- Body of a 63 A, 480 V vehicle inlet: holds the pins, guides the connector. 10,000 a year; moulds may have slides, no lifters.
- Depths (mm) from the block's face, radii from earth's axis.
- Face: IEC 62196-2 type 2 male.
- Panel 9.8 deep: four countersunk M6, 70 high, 74 across.
- Pins from behind: collars of 11 (power) and 6.5 (signal), each with an O-ring of 1.5 cord, stop 32 deep.
- Retainer: tubes reach in to 38.9; three thread-forming 2.9 screws, radius 27, 44 deep, 68 N at worst.
- Gasketed plates, centred 22.5 deep: sides at radius 43, top 35, thread-forming 2.6 screws 31 apart; drain below at 40.8, the same screws 35 apart, 170 N each.
- Bayonet ring (inward lips): bore 84.2, standing 5.3 deep, keyed both sides, 5 N m. Tether pivot: 52 right, thread-forming 2.2 screw.
- Boot clamps on 65 diameter, 39 to 51 deep.
- Outdoors, -30 to +50 °C, pins at 100 °C; rain drains leaning back 30°; rear IP67.

Pins at 480 V and 100 °C need an insulating, flame-retardant carrier, so flange, barrel and contact block are one injection moulding in PBT-GF30 V0.

The countersinks reach a radius of 57.2 mm, hence the 120 mm flange. Its 4.5 mm leaves 1.5 mm of plain hole under each countersink.

Power collars lie only 5 mm apart. Sleeves that overlap the retainer's tubes by 4.6 mm lengthen the path over the walls to about 13 mm (2 × 4.6 + 3.8).

Four slides form the pads and windows; three also form the 3 mm weep holes from the pin bores. Those of L1 and N lie 0.4 mm too far back to clear their windows and must move forward before the mould is cut.

The bayonet's inward lips would need lifters, so the ring is separate and welds onto a collar here. Two keys can take the cap's twist, 57 N each (5000 N mm / 2 / 43.6 mm).

The part in CadQuery (millimetres):

```python
"""Housing. Its top side is +x; z runs to the rear, and the block's face is at z = 6."""

import cadquery as cq
from math import cos, radians, sin, sqrt, tan

DRAFT, BORE_DRAFT, WALL, ROOT_R = 1, 0.55, 2.5, 0.6
FACE_Z, BLOCK_D, BLOCK_L, BLOCK_FLAT, BLOCK_CORNER = 6, 50.8, 33.5, 18.45, 8  # at the face; the flat is 18.6 half way down
GROOVE_D, GROOVE_FLAT, GROOVE_CORNER, MOUTH_WALL = 64.5, 25.5, 12, 3.2
MOUTH_LEAD, BLOCK_LEAD = 1.5, 1
POWER_BORE = 14.75
PILOT_BORE = 10.25
BORE_L = 29
PE_AT, PP_AT, CP_AT = (0, 0), (11.2, -8), (11.2, 8)
LIVE_AT = [(0, -16), (-13.9, -8), (-13.9, 8), (0, 16)]  # L1, L2, L3, N
POWER_AT, PILOT_AT = [PE_AT, *LIVE_AT], [PP_AT, CP_AT]
FLOOR_Z = FACE_Z + BLOCK_L
FLANGE_D, FLANGE_Z, FLANGE_T, FLANGE_BEVEL = 120, 11.3, 4.5, (2, 0.9)
FLANGE_BACK = FLANGE_Z + FLANGE_T
MOUNT_PITCH, MOUNT_D, MOUNT_SINK = (70, 74), 6.6, 12.6  # for M6 screws to ISO 7046 with lock nuts, at 1.2 N m
BARREL_D, BARREL_FLAT, SHOULDER_Z = 69, 28, 41.5
GUSSET_L, GUSSET_H, GUSSET_T, SEAM = 3, 8, 2, 0.2
SEAT_D, SEAT_BORE, SEAT_TOP, BEAD, BEAD_L = 65, 60.4, 60.5, 0.6, 2.5  # boot seat
WELL_D, WELL_FLAT, WELL_Z = 48.2, 17.1, 38  # hollow behind the block
CORE_D, CORE_R, CORE_ANGLES, TOP_CORE_D, TOP_CORE_X = 4.2, 21.2, (56, 120, 180, 240, 304), 3.5, 13
SLEEVE_WALL, SLEEVE_TOP, SLEEVE_LEAD, COLLAR_PLAY, NOSE_PLAY = 1.5, 49.5, 0.5, 0.2, 0.3
POST_D, POST_R, POST_TOP, POST_PILOT, POST_DEPTH = 6.2, 27, 50, 2.45, 8
ANCHOR_AT, ANCHOR_D, ANCHOR_Z, ANCHOR_PILOT, ANCHOR_DEPTH = (0, 52), 6, 7.5, 1.85, 6  # tether boss
WELD_SHEAR = 0.3
WELD_LEAD = 0.5
RING_D, RING_BORE, COLLAR_BORE, COLLAR_Z, COLLAR_FOOT_D, COLLAR_FOOT_Z = 88.8, 84.2, 80, 5.6, 85.4, 8.2
KEY_W, KEY_H = 3, 2.5
LOCK_PADS, DRAIN_PAD = [(270, 43), (0, 35), (90, 43)], (180, 40.8)
LOCK_PORT, DRAIN_PORT = (23, 11, 31), (26, 12, 35)
PAD_Z, PAD_ROOT, BOSS_D, RIB_T = 28.5, 26, 8.2, 2.6
PORT_WALL, PAD_PILOT, PAD_DEPTH, BOSS_FLOOR = 3.2, 2.25, 8.1, 30.8
PORT_R = 1
GASKET_GAP = 2
WINDOW_R = 0.6
WEEP, WEEP_Z, WEEP_Y, WEEP_X = 3, 29.6, 5, -5.5
GUTTER_W, GUTTER_R, GUTTER_FALL = 5, 37, 1.2
POWER_PIN = dict(nose=6, collar=11, root=9.1, cord=1.5, barrel=8, bore=5.8, length=16)  # 16 mm2
PILOT_PIN = dict(nose=3, collar=6.5, root=4.6, cord=1.5, barrel=3.2, bore=1.6, length=8)  # 0.5 to 1 mm2
CONTACTS = [(POWER_AT, POWER_BORE, POWER_PIN), (PILOT_AT, PILOT_BORE, PILOT_PIN)]
PIVOT_D = 4
PIVOT_H = 1


def level(z):
    return cq.Workplane("XY", origin=(0, 0, z))


def polar(r, angle):
    return r * cos(radians(angle)), r * sin(radians(angle))


def on_pad(angle, body):
    """Puts a body on a pad's root: z outward, y toward the boot."""
    plane = cq.Plane((*polar(PAD_ROOT, angle), PAD_Z), (*polar(1, angle + 90), 0), (*polar(1, angle), 0))
    return cq.Workplane(obj=body.val().moved(cq.Location(plane)))


def rounded(plane, width, height, r):
    return plane.rect(width - 2 * r, height - 2 * r).offset2D(r)


def flatted(z, d, flat, corner):
    """The type 2 outline: a circle with one flat."""
    r, x = d / 2, flat - corner
    y = sqrt((r - corner) ** 2 - x**2)
    k = r / (r - corner)
    return (
        level(z)
        .moveTo(flat, -y)
        .lineTo(flat, y)
        .tangentArcPoint((k * x, k * y), relative=False)
        .threePointArc((-r, 0), (k * x, -k * y))
        .tangentArcPoint((flat, -y), relative=False)
        .close()
    )


def groove_room():
    """The recess that takes the connector's shroud."""
    room = flatted(FLOOR_Z, GROOVE_D, GROOVE_FLAT, GROOVE_CORNER).extrude(-BLOCK_L, taper=-BORE_DRAFT)
    grow = BLOCK_L * tan(radians(BORE_DRAFT)) + MOUTH_LEAD
    lead = flatted(FACE_Z, GROOVE_D + 2 * grow, GROOVE_FLAT + grow, GROOVE_CORNER + grow)
    return room.union(lead.extrude(2 * MOUTH_LEAD, taper=45 + BORE_DRAFT / 2))


def contact_block():
    return (
        flatted(FACE_Z, BLOCK_D, BLOCK_FLAT, BLOCK_CORNER)
        .extrude(BLOCK_L, taper=-BORE_DRAFT)
        .faces("<Z")
        .chamfer(BLOCK_LEAD)
    )


def gutter():
    """Runs along the bottom of the groove, from the collar and from the floor to the drain's window."""
    sill, floor = WEEP_Z + WEEP / 2, GROOVE_D / 2 - 0.2
    sides = level(FACE_Z).center(-GUTTER_R, 0).rect(4 * GUTTER_W, GUTTER_W).extrude(BLOCK_L + 1, taper=BORE_DRAFT)
    return (
        cq.Workplane("XZ")
        .polyline([(-GUTTER_R, FACE_Z), (0.3 - GUTTER_R, sill), (-floor - GUTTER_FALL, sill), (-floor, FLOOR_Z),
                   (-floor, FACE_Z)])
        .close()
        .extrude(GUTTER_W, both=True)
        .intersect(sides)
    )


def weeps(angle):
    """Holes in line with a pad's window: pilots drain through PE, L2 and L3, and L1 and N straight into the groove."""
    through_drain = angle == DRAIN_PAD[0]
    across = (-WEEP_Y, WEEP_Y) if through_drain else (-WEEP_X * sin(radians(angle)),)
    places = level(0).pushPoints([(u, WEEP_Z - PAD_Z) for u in across])
    room = rounded(places, WEEP, WEEP, WINDOW_R).extrude(
        -PAD_ROOT - (PP_AT[0] if through_drain else LIVE_AT[0][1]), taper=BORE_DRAFT)
    return on_pad(angle, room)


def pad(length, width, height, pitch):
    """Two screw bosses, ribbed to the flange, and the port between them."""
    r, drop = BOSS_D / 2, PAD_Z - FLANGE_BACK + 1
    shrink = length * tan(radians(DRAFT))
    boss = level(0).circle(r).extrude(length, taper=DRAFT)
    column = (
        level(0)
        .moveTo(-r, 0)
        .threePointArc((0, r), (r, 0))
        .lineTo(r, -drop)
        .lineTo(-r, -drop)
        .close()
        .extrude(length, taper=DRAFT)
    )
    bosses = level(0).rect(pitch, BOSS_D - 3).extrude(length, taper=DRAFT)
    notch = (  # between the ribs
        level(length)
        .center(0, shrink - (BOSS_D - 3) / 2 - drop / 2)
        .rect(pitch + BOSS_D - 2 * RIB_T + 2 * shrink, drop)
        .extrude(-length, taper=DRAFT)
    )
    for x in (-pitch / 2, pitch / 2):
        bosses = bosses.union(column.translate((x, 0, 0)))
        notch = notch.cut(boss.translate((x, 0, 0)))
    gap = level(length - GASKET_GAP).rect(width + 0.8, BOSS_D).extrude(GASKET_GAP)  # room for the gasket
    port = rounded(level(0), width + 0.4, height + 0.4, PORT_R).extrude(length - GASKET_GAP, taper=DRAFT)
    return bosses.cut(notch).cut(gap).union(port)


back, seat = FLANGE_BACK, SEAT_D / 2
shear, foot = RING_BORE / 2 + WELD_SHEAR, COLLAR_FOOT_D / 2
pads = [(*place, *LOCK_PORT) for place in LOCK_PADS] + [(*DRAIN_PAD, *DRAIN_PORT)]

housing = (  # flange, barrel and beaded boot seat
    cq.Workplane("XZ")
    .moveTo(0, FLANGE_Z)
    .lineTo(FLANGE_D / 2 - FLANGE_BEVEL[0], FLANGE_Z)
    .lineTo(FLANGE_D / 2 - 0.05, FLANGE_Z + FLANGE_BEVEL[1])
    .lineTo(FLANGE_D / 2, back)
    .lineTo(BARREL_D / 2 + ROOT_R, back)
    .tangentArcPoint((BARREL_D / 2, back + ROOT_R), relative=False)
    .lineTo(BARREL_D / 2, SHOULDER_Z - 0.8)
    .tangentArcPoint((BARREL_D / 2 - 0.8, SHOULDER_Z), relative=False)
    .lineTo(seat, SHOULDER_Z)
    .lineTo(seat, SEAT_TOP - BEAD_L)
    .lineTo(seat + BEAD, SEAT_TOP - BEAD_L + BEAD)
    .lineTo(seat, SEAT_TOP)
    .lineTo(SEAT_BORE / 2 + 0.3, SEAT_TOP)
    .lineTo(SEAT_BORE / 2, SHOULDER_Z)
    .lineTo(0, SHOULDER_Z)
    .close()
    .revolve()
)
collar = (  # collar: lead-in, shear wall, and a foot that guides the ring
    cq.Workplane("XZ")
    .polyline([(COLLAR_BORE / 2, FLANGE_Z), (COLLAR_BORE / 2 + 0.1, COLLAR_Z), (shear - WELD_LEAD, COLLAR_Z),
               (shear, COLLAR_Z + WELD_LEAD), (shear, COLLAR_FOOT_Z), (foot - 0.05, COLLAR_FOOT_Z + 0.3),
               (foot, FLANGE_Z)])
    .close()
    .revolve()
)
keys = (  # keys for the ring
    level(FLANGE_Z)
    .pushPoints([(0, (RING_D - WALL) / 2), (0, -(RING_D - WALL) / 2)])
    .rect(KEY_W, WALL)
    .extrude(-KEY_H, taper=DRAFT)
)
barrel_flat = (  # flat on the barrel's top side
    cq.Workplane("XZ")
    .polyline([(BARREL_FLAT, back + 0.3), (BARREL_D / 2 + 1, back + 0.1), (BARREL_D / 2 + 1, FLOOR_Z - 0.3),
               (BARREL_FLAT, FLOOR_Z - 0.5)])
    .close()
    .extrude(BARREL_D / 2, both=True)
)
housing = housing.union(collar).union(keys).cut(barrel_flat)

gusset = (
    cq.Workplane("XZ", origin=(BARREL_D / 2 - 0.2, 0, back - 0.2))
    .polyline([(0, 0), (GUSSET_L, 0), (0, GUSSET_H)])
    .close()
    .extrude(GUSSET_T / 2, both=True)
)
for angle in range(45, 360, 90):  # gussets
    housing = housing.union(gusset.rotate((0, 0, 0), (0, 0, 1), angle))
seams = (  # seams above the gussets
    level(back)
    .polarArray(BARREL_D / 2 - SEAM, 45, 360, 4)
    .polygon(4, 4 * SEAM)
    .extrude(SHOULDER_Z - back - 1)
)
gutter_wall = (  # wall round the gutter
    level(0)
    .center(0, -(PAD_Z - back + 1) / 2)
    .rect(GUTTER_W + 2 * WALL, PAD_Z - back + 1)
    .extrude(DRAIN_PAD[1] - GASKET_GAP - PAD_ROOT, taper=DRAFT)
)
housing = housing.union(seams).union(on_pad(DRAIN_PAD[0], gutter_wall))

for angle, reach, width, height, pitch in pads:
    length = reach - PAD_ROOT
    window = rounded(  # window into the groove
        level(length - GASKET_GAP), width - 2 * PORT_WALL, height - 2 * PORT_WALL, WINDOW_R
    ).extrude(-length, taper=BORE_DRAFT)
    depth = max(PAD_DEPTH, reach - BOSS_FLOOR)
    pilots = level(length).rarray(pitch, 1, 2, 1).circle(PAD_PILOT / 2).extrude(-depth, taper=BORE_DRAFT)
    housing = (
        housing.union(on_pad(angle, pad(length, width, height, pitch)))
        .cut(on_pad(angle, window))
        .cut(on_pad(angle, pilots))
    )

# mouth, groove and contact block
mouth = flatted(FLANGE_Z, GROOVE_D + 2 * MOUTH_WALL, GROOVE_FLAT + MOUTH_WALL, GROOVE_CORNER + MOUTH_WALL)
housing = (
    housing.union(mouth.extrude(FACE_Z - FLANGE_Z, taper=DRAFT))
    .cut(groove_room())
    .union(contact_block())
    .cut(gutter())
)
for angle in (90, 180, 270):
    housing = housing.cut(weeps(angle))

# well and coring behind the block
well = flatted(SHOULDER_Z, WELL_D, WELL_FLAT, BLOCK_CORNER - 2).extrude(WELL_Z - SHOULDER_Z, taper=DRAFT)
housing = (
    housing.cut(well)
    .copyWorkplane(level(WELL_Z))
    .pushPoints([polar(CORE_R, angle) for angle in CORE_ANGLES])
    .circle(CORE_D / 2)
    .moveTo(TOP_CORE_X, 0)
    .circle(TOP_CORE_D / 2)
    .cutBlind(FACE_Z + WALL - WELL_Z, taper=BORE_DRAFT)
)

for places, bore, pin in CONTACTS:  # contact bores and the pins' sealing sleeves
    seal = (pin["collar"] + COLLAR_PLAY) / 2
    housing = (
        housing.copyWorkplane(level(FACE_Z))
        .pushPoints(places)
        .circle(bore / 2)
        .cutBlind(BORE_L, taper=BORE_DRAFT)
        .copyWorkplane(level(WELL_Z))
        .pushPoints(places)
        .circle(pin["collar"] / 2 + SLEEVE_WALL)
        .extrude(SLEEVE_TOP - WELL_Z, taper=BORE_DRAFT)
        .copyWorkplane(level(WELL_Z))
        .pushPoints(places)
        .circle(seal)
        .cutBlind(SLEEVE_TOP - WELL_Z, taper=-BORE_DRAFT)
        .copyWorkplane(level(SLEEVE_TOP))
        .pushPoints(places)
        .cskHole(pin["nose"] + NOSE_PLAY, 2 * (seal + SLEEVE_LEAD), 40, SLEEVE_TOP - FACE_Z)
    )

post = (  # retainer posts
    level(SHOULDER_Z)
    .moveTo(POST_R, -POST_D / 2)
    .lineTo(POST_R + POST_D / 2 + 1, -POST_D / 2)
    .lineTo(POST_R + POST_D / 2 + 1, POST_D / 2)
    .lineTo(POST_R, POST_D / 2)
    .threePointArc((POST_R - POST_D / 2, 0), (POST_R, -POST_D / 2))
    .close()
    .extrude(POST_TOP - SHOULDER_Z, taper=DRAFT)
)
for angle in (0, 120, 240):
    housing = housing.union(post.rotate((0, 0, 0), (0, 0, 1), angle))
housing = (
    housing.copyWorkplane(level(POST_TOP))
    .polarArray(POST_R, 0, 360, 3)
    .hole(POST_PILOT, POST_DEPTH)
)

anchor = cq.Workplane("XY", origin=(*ANCHOR_AT, ANCHOR_Z))
boss = cq.Solid.makeCone(
    ANCHOR_D / 2, ANCHOR_D / 2 + 0.1, FLANGE_Z - ANCHOR_Z, cq.Vector(*ANCHOR_AT, ANCHOR_Z))
housing = (
    housing.union(cq.Workplane(obj=boss))
    .union(anchor.circle(PIVOT_D / 2).extrude(PIVOT_H, both=True))
    .cut(anchor.circle(ANCHOR_PILOT / 2).extrude(ANCHOR_DEPTH, both=True))
)
housing = (
    housing.copyWorkplane(cq.Workplane(cq.Plane((0, 0, FLANGE_Z), (1, 0, 0), (0, 0, -1))))
    .rarray(*MOUNT_PITCH, 2, 2)
    .cskHole(MOUNT_D, MOUNT_SINK, 90, FLANGE_T)
)

result = housing
```
